This part turns a module's nose into an MPO port to IEC 61754-7. Take the mouth as x=0 and the port's axis as y=z=0; millimetres.

**Plug.** Its housing needs a port of 8.7 x 5.1 with a key slot 3.1 wide at -z. Its side ridges, about 9.5 over, must snap behind a catch at x=2, where its neck is 8.44. Its sleeve then slides over the catches: 10.85 inside, in a room 12.7 x 7.8 that is 5.5 deep. It must go in half-blind.

**Ferrule.** 6.4 x 2.5, face at x=10.3, flange 7 x 3 from x=13.3. It must float 0.15 a side.

**Case.** Two halves close round the part: a pocket 14.7 x 9.7, with a groove 15.7 wide from x=9.6 to 11.4, then a room 10 wide.

A cable pull of 50 N must go into the case. The case reaches 70 °C. 200,000 a year; flame-retardant.

The catches decide the material. Each is an arm 0.6 mm thick, because it must fit between the plug's ridge and its sleeve: 9.6 mm inside, 10.8 mm outside. Spread by 0.45 mm over 4.3 mm of length it strains 1.5 x 0.6 x 0.45/4.3² = 2.2%. Unfilled PA6 V0 takes that and still fills the arm; glass-filled grades are too brittle.

At 50 N an arm carries 25/(0.6 x 2.4) = 17 MPa of tension. The load is off centre, so the sleeve has to keep the arm from bending out. That needs a test, also on moist parts.

It is injection moulded, parted at the flange. Two passages from the rear let blades shape the catches, so no slides are needed. The arms are free on three sides, with a 0.4 mm root radius.

A flange 15.5 mm wide and 1.6 mm thick hands the pull to the case. A 1 mm funnel guides the plug. The snout behind floats the ferrule and ends 0.1 mm before its flange. The ferrule's room has 0.18 mm a side at its rear, because its draft of 0.5° takes 0.025 mm over the 2.9 mm to the ferrule's face. That leaves 0.155 mm there; a room that starts at 0.15 mm would leave only 0.125 mm.

The case must let the ferrule float too. Its seat round the ferrule's flange and pin keeper leaves only 0.07 mm at the sides and 0.1 mm above and below, so it stops the float first. The case's designer is asked for a seat of at least 7.3 x 3.3 mm at its narrowest, and for 0.15 mm a side round the pins' heads.

CAD program (FreeCAD, mm):

```python
"""MPO receptacle. Along the port's axis, its mouth at x = 0 and its key slot toward -z."""

import FreeCAD as App
import Part
from FreeCAD import Vector
from math import cos, radians, sin, tan

DRAFT = 0.5
PLAY = 0.1
PORT_W, PORT_H, PORT_X, KEY_SLOT_W, KEY_SLOT_H = 8.7, 5.1, 5.5, 3.1, 0.8
SLEEVE_W, SLEEVE_H, FUNNEL, FUNNEL_ANGLE = 12.7, 7.8, 1, 40
CATCH_X, CATCH_SLOPE, CATCH_GAP, RIDGE_GAP = 2, 0.3, 8.6, 9.6
FACE_X = CATCH_X + 8.3  # where the ferrules meet
PORT_END = FACE_X + 0.1
LATCH_T = 0.6  # lies between the plug's ridge and its sleeve, 10.85 inside, which slides over the latches and locks them
LATCH_H, LATCH_TIP, LATCH_ROOT_R, LATCH_ROOM = 2.4, 0.4, 0.4, 0.8
LATCH_ROOT = PORT_X + LATCH_ROOT_R
RECEPTACLE_W, RECEPTACLE_H = 14.5, 9.5
FLANGE_W, FLANGE_X, FLANGE_END = 15.5, 9.6, 11.2
SNOUT_W, SNOUT_H, FERRULE_FLOAT = 8.5, 4.6, 0.18  # a side at the room's rear; its draft leaves 0.15 at the ferrule's face
MT_W, MT_H, MT_L = 6.4, 2.5, 4
MT_FLANGE_L = 1
KEEPER_X = FACE_X + MT_L
SNOUT_END = KEEPER_X - MT_FLANGE_L - PLAY


def lean(depth, angle=DRAFT):
    """What a drafted face gains over that depth."""
    return depth * tan(radians(angle))


def outline(x, corners):
    """A closed wire across the axis. Each corner is its centre's y and z, its radius, and its first and last angle."""
    bends = []
    for y, z, radius, first, last in corners:
        angles = [radians(a) for a in (first, (first + last) / 2, last)]
        bends.append([Vector(x, y + radius * cos(a), z + radius * sin(a)) for a in angles])
    edges = []
    for i, bend in enumerate(bends):
        if corners[i][2] > 0:
            edges.append(Part.Arc(*bend).toShape())
        edges.append(Part.makeLine(bend[2], bends[(i + 1) % len(bends)][0]))
    return Part.Wire(edges)


def rounded(x, width, height, radius):
    """A rectangle with rounded corners."""
    y, z = width / 2 - radius, height / 2 - radius
    return outline(x, [(y, z, radius, 0, 90), (-y, z, radius, 90, 180), (-y, -z, radius, 180, 270), (y, -z, radius, 270, 360)])


def drafted(x, end, width, height, radius=0, angle=DRAFT):
    """A block that narrows from x to its end."""
    gain = lean(abs(end - x), angle)
    end_radius = radius - gain if radius else 0
    return Part.makeLoft(
        [rounded(x, width, height, radius), rounded(end, width - 2 * gain, height - 2 * gain, end_radius)], True, True
    )


def port_outline(x):
    """The port with its key slot, as its draft leaves it at x."""
    gain, total = lean(x - PORT_X), lean(PORT_END - PORT_X)
    side, floor = PORT_W / 2 + total, PORT_H / 2 + total
    slot_side, slot_floor = KEY_SLOT_W / 2 + total, PORT_H / 2 + KEY_SLOT_H
    y, z, radius = side - 0.4, floor - 0.4, 0.4 - gain
    return outline(x, [
        (y, z, radius, 0, 90),
        (-y, z, radius, 90, 180),
        (-y, -z, radius, 180, 270),
        (-slot_side, -floor, gain, 90, 0),
        (gain - slot_side, gain - slot_floor, 0, 0, 0),
        (slot_side - gain, gain - slot_floor, 0, 0, 0),
        (slot_side, -floor, gain, 180, 90),
        (y, -z, radius, 270, 360),
    ])


def flat(points):
    """A plate with that outline in x and y, as high as a latch."""
    wire = Part.makePolygon([Vector(x, y, -LATCH_H / 2) for x, y in points + points[:1]])
    return Part.Face(wire).extrude(Vector(0, 0, LATCH_H))


def mirrored(shape):
    """The same shape on the other side of the port."""
    return shape.mirror(Vector(0, 0, 0), Vector(0, 1, 0))


def latch_passages():
    """The two passages from the rear that shape the latches' catches and take the plug's ridges."""
    passage = flat([(CATCH_X - CATCH_SLOPE, CATCH_GAP / 2), (FLANGE_END, CATCH_GAP / 2), (FLANGE_END, RIDGE_GAP / 2), (CATCH_X, RIDGE_GAP / 2)])
    return [passage, mirrored(passage)]


body = drafted(FLANGE_X, 0, RECEPTACLE_W, RECEPTACLE_H, 0.8)
flange = Part.Face(rounded(FLANGE_X, FLANGE_W, RECEPTACLE_H, 0.5)).extrude(Vector(FLANGE_END - FLANGE_X, 0, 0))
snout = drafted(FLANGE_END, SNOUT_END, SNOUT_W, SNOUT_H, 0.8)
body = body.fuse(flange).fuse(snout).removeSplitter()

# Rooms for the plug's sleeve, its housing and key with their funnel, the latches' spread and the ferrule
mouth = 2 * lean(PORT_X)
sleeve_room = drafted(0, PORT_X, SLEEVE_W + mouth, SLEEVE_H + mouth, 0.5)
port_room = Part.makeLoft([port_outline(PORT_X + 0.2), port_outline(PORT_END)], True, True)  # starts within the funnel
funnel = drafted(
    PORT_X, PORT_X + FUNNEL / tan(radians(FUNNEL_ANGLE)),
    PORT_W + 2 * FUNNEL, PORT_H + 2 * FUNNEL, 0.4 + FUNNEL, FUNNEL_ANGLE,
)
latch_room = drafted(PORT_X, LATCH_ROOT, SLEEVE_W, LATCH_H + 2 * LATCH_ROOM)
ferrule_room = drafted(SNOUT_END, FACE_X, MT_W + 2 * FERRULE_FLOAT, MT_H + 2 * FERRULE_FLOAT)
for room in (sleeve_room, port_room, funnel, latch_room, ferrule_room):
    body = body.cut(room)

# Latches: a lead-in of 30 degrees for the plug, a chamfer for its sleeve, and a rounded root behind the sleeve's room
inner, outer, hook = RIDGE_GAP / 2, RIDGE_GAP / 2 + LATCH_T, CATCH_GAP / 2
latch = flat([
    (LATCH_TIP, inner + 0.1), (LATCH_TIP + (inner + 0.1 - hook) / tan(radians(30)), hook), (CATCH_X - CATCH_SLOPE, hook), (CATCH_X, inner),
    (PORT_END, inner), (PORT_END, SLEEVE_W / 2), (LATCH_ROOT, SLEEVE_W / 2), (LATCH_ROOT, outer),
    (CATCH_X, outer), (LATCH_TIP + 0.5, outer - 0.05), (LATCH_TIP, outer - 0.3),
])
root = Vector(LATCH_ROOT, outer, 0)
latch = latch.makeFillet(LATCH_ROOT_R, [e for e in latch.Edges if e.CenterOfMass.distanceToPoint(root) < 0.01])
body = body.fuse(latch).fuse(mirrored(latch)).removeSplitter()
for passage in latch_passages():
    body = body.cut(passage)

result = body.removeSplitter()
Part.show(result)
```
